Two removable shells of an aircraft's body meet edge to edge along its side, with a 0.6 mm gap. Both are 1.2 mm ASA. Between their fasteners the edges can spring apart, so each shell must carry small pieces that reach behind the other's edge and keep the two flush.

The skins are nearly straight up and down there, and curve gently fore and aft. The shells come off often, by hand, so the piece must let the free edge slide over it without catching. Air pressure pushes on each piece with about 15 N at its free end. It sees rain, sun and engine vibration. Each aircraft needs six; that makes 144 a year.

This is a small cantilever: one end stays on its shell, the other backs up the neighbour. A flat laser-cut piece of 6061-T6 is enough, with nothing to bend or tap.

It is 26 mm long. About 8 mm reaches past the seam and 18 mm is left for glue. With 15 N at the end of the 8 mm reach, the 11 × 1.52 mm section sees 120 N·mm / 4.2 mm³ = 28 MPa, far below the alloy's 240 MPa.

I keep it only 11 mm wide so that a flat piece still beds on a skin that curves fore and aft. The corners have a 4 mm radius, and tumbling takes off the burr, so the free shell slides over without being scratched. Both ends have the same outline, so it can't be fitted the wrong way round.

CAD program (FreeCAD, mm):

```python
"""Cowl tongue."""

import FreeCAD as App
import Part
from FreeCAD import Vector

TONGUE = (26, 11, 1.52)
TONGUE_LAP = 8


def rounded_box(x0, x1, y0, y1, radius, height):
    box = Part.makeBox(x1 - x0, y1 - y0, height, Vector(x0, y0, 0))
    corners = [
        e for e in box.Edges
        if abs(e.Vertexes[0].Z - e.Vertexes[-1].Z) > height / 2
    ]
    return box.makeFillet(radius, corners)


thickness = TONGUE[2]

piece = rounded_box(-TONGUE_LAP, TONGUE[0] - TONGUE_LAP, -TONGUE[1] / 2, TONGUE[1] / 2, 4, thickness)

result = piece
Part.show(result)
```
